We need the skin-side cover for the pockets of a silicone forearm socket. It keeps sweat out of the electronics and the wires off the skin.

Datum: z runs along the arm toward the hand; bearings go from the palm side toward the thumb. The arm is 79 x 62 mm at z 42 and 73.5 x 55 mm at z 91.
- Pockets to cover: everything between bearings 11 and 187, z 16 to 114.
- A wire way, 14 mm wide, runs on at bearing 90 to z 145, then narrower to z 153.
- Two electrodes at z 27, bearings 34 and 153 in the program (37.5 and 148 degrees when measured about the arm's middle), must touch the skin. Each has a 14 x 22 mm rim level with the socket's inner face, and on it an 11 x 19 mm block 1.3 mm high, with contacts 0.5 mm higher.

Worn all day, against sweat. 40 a year, for arms of differing girth.

The liner lies between socket and skin all day, so it has to be soft, thin and tight. I mould it in silicone, which bonds to the silicone socket with silicone adhesive. At 1 mm it bends easily, but one mould can't serve all wearers: the electrodes lie 72 mm apart round the skin, so on an arm 5% thicker or thinner the windows are 3.6 mm off, and the liner pulls at its bond or wrinkles against the skin. Each wearer's liner gets its own mould, drawn from the cast of that arm, with the windows where that wearer's electrodes sit.

It covers bearings 6 to 194 and z 10 to 120, which leaves a 6 mm bonding edge below and above the pockets. Beside them the edge is narrower: 2.5 mm on the palm side and 3 mm on the back, where the boxes come closest. A tongue 24 mm wide carries on to z 158 over the wire way, with 5 mm to bond on each side of its 14 mm.

The electrode windows are 10.6 x 18.6 mm, 0.4 mm smaller than the blocks each way, so they stretch round them and grip, and the liner laps over the rims. The blocks are 1.3 mm high, so they stand 0.3 mm through the liner and the contacts 0.8 mm: the skin meets the contacts first.

The part in build123d (millimetres):

```python
"""Pocket liner."""

import functools
import math
from build123d import *

LIMB = [  # the cast of the arm and hand
    (-7, -42, 2, 40, -36, 33, 2.2, 0),
    (42, -39, 2, 40, -32, 30, 2.2, 0),
    (91, -36, 2, 37.5, -28, 27, 2.2, 0),
    (140, -33, 2, 37, -24, 24, 2.2, 0),
    (160, -39, 2, 41, -22, 21, 2.4, 0),
    (180, -36, 2, 44, -19, 17, 2.5, -1),
    (204, -30, 2, 44, -16, 14, 2.6, -3),
    (216, -27, 2, 40, -14, 12, 2.6, -3),
    (226, -25, 2, 33, -11, 10, 2.6, -2),
    (238, -23, 2, 21, -8, 7, 2.6, -1),
]
LINER_WALL = 1
LOFT_STEP = 7
LOFT_POINTS = 40
GROOVE_TOP = 153
LINER_BEARINGS, LINER_Z, LINER_TONGUE_W = (6, 194), (10, 120), 24
ELECTRODE_SITES = [(27, 34), (27, 153)]
GASKET_GRIP = 0.4
ELECTRODE_W = 14
ELECTRODE_L = 22
ELECTRODE_RIM = 1.5


def sin(a):
    return math.sin(math.radians(a))


def cos(a):
    return math.cos(math.radians(a))


def row_at(rows, z):
    """The row at z, on curves that pass through the given rows without overshooting them."""
    rates = [[(v - u) / (b[0] - a[0]) for u, v in zip(a, b)] for a, b in zip(rows, rows[1:])]
    slopes = [rates[0], *([2 * p * q / (p + q) if p * q > 0 else 0 for p, q in zip(a, b)] for a, b in zip(rates, rates[1:])), rates[-1]]
    k = max(0, min(sum(r[0] <= z for r in rows) - 1, len(rows) - 2))
    h = rows[k + 1][0] - rows[k][0]
    t = (z - rows[k][0]) / h
    return [(1 + 2 * t) * (1 - t) ** 2 * a + t * (1 - t) ** 2 * h * p + t * t * (3 - 2 * t) * b + t * t * (t - 1) * h * q
            for a, b, p, q in zip(rows[k], rows[k + 1], slopes[k], slopes[k + 1])]


def plateau(v, start, end, flank):
    return (1 + cos(180 * min(max(start - v, v - end, 0) / flank, 1))) / 2


def skin(rows, z, bearing, out=0.0, layers=()):
    """A point of the surface through the rows, standing out from it by out and by the layers of swellings."""
    _, x0, xm, x1, y0, y1, n, lean = row_at(rows, z)
    full = (abs(sin(bearing)) ** n + abs(cos(bearing)) ** n) ** (-1 / n)
    u, v = full * sin(bearing), -full * cos(bearing)
    arm = Vector(u * ((x1 - xm if u > 0 else xm - x0) + out), v * ((y1 - y0) / 2 + out) + lean * max(u, 0) ** 2)
    angle = math.degrees(math.atan2(arm.X, -arm.Y))
    rise = sum(sum((h * plateau((angle - a0 + af) % 360, af, a1 - a0 + af, af) * plateau(z, z0, z1, zf)) ** 4 for a0, a1, af, z0, z1, zf, h in swells) ** 0.25
               for swells in layers)
    return Vector(xm, (y0 + y1) / 2, z) + arm + arm.normalized() * rise


def body(rows, out=0.0, layers=(), step=LOFT_STEP):
    """The smooth solid through the rows."""
    z0, z1 = rows[0][0], rows[-1][0]
    count = round((z1 - z0) / step)
    rings = [[skin(rows, z0 + (z1 - z0) * i / count, 360 * k / LOFT_POINTS - 90, out, layers) for k in range(LOFT_POINTS)] for i in range(count + 1)]
    return Solid.make_loft([Wire([Edge.make_spline(ring, periodic=True, parameters=list(range(LOFT_POINTS + 1)))]) for ring in rings])


@functools.cache
def limb_body():
    return body(LIMB)


def site(z, bearing):
    """The plane that touches the limb there: y toward the hand, z outward."""
    up = skin(LIMB, z + 1, bearing) - skin(LIMB, z - 1, bearing)
    normal = (skin(LIMB, z, bearing + 1) - skin(LIMB, z, bearing - 1)).cross(up)
    return Plane(skin(LIMB, z, bearing), x_dir=up.cross(normal), z_dir=normal)


def sector(bearings, heights):
    """A wedge about the forearm's middle."""
    a, b = bearings
    with BuildPart() as wedge:
        with BuildSketch(Plane.XY.offset(heights[0])):
            Polygon((LIMB[0][2], 0), *[(LIMB[0][2] + 90 * sin(t), -90 * cos(t)) for t in (a + (b - a) * k / 4 for k in range(5))], align=None)
        extrude(amount=heights[1] - heights[0])
    return wedge.part


ELECTRODES = [site(*s).location for s in ELECTRODE_SITES]


def liner_outline():
    with BuildPart() as outline:
        add(sector(LINER_BEARINGS, LINER_Z))
        with BuildSketch(Plane.YZ.offset(25)):
            with Locations((0, LINER_Z[1])):
                SlotOverall(2 * (GROOVE_TOP + 5 - LINER_Z[1]), LINER_TONGUE_W, rotation=90)
        extrude(amount=30)
        with BuildSketch(*[Plane(place) for place in ELECTRODES]):  # stretched round the electrodes
            RectangleRounded(ELECTRODE_W - 2 * ELECTRODE_RIM - GASKET_GRIP, ELECTRODE_L - 2 * ELECTRODE_RIM - GASKET_GRIP, 1.3)
        extrude(amount=5, both=True, mode=Mode.SUBTRACT)
    return outline.part


with BuildPart() as liner:
    add(limb_body())
    add(liner_outline(), mode=Mode.INTERSECT)
    add(body(LIMB, -LINER_WALL), mode=Mode.SUBTRACT)

result = liner.part
```
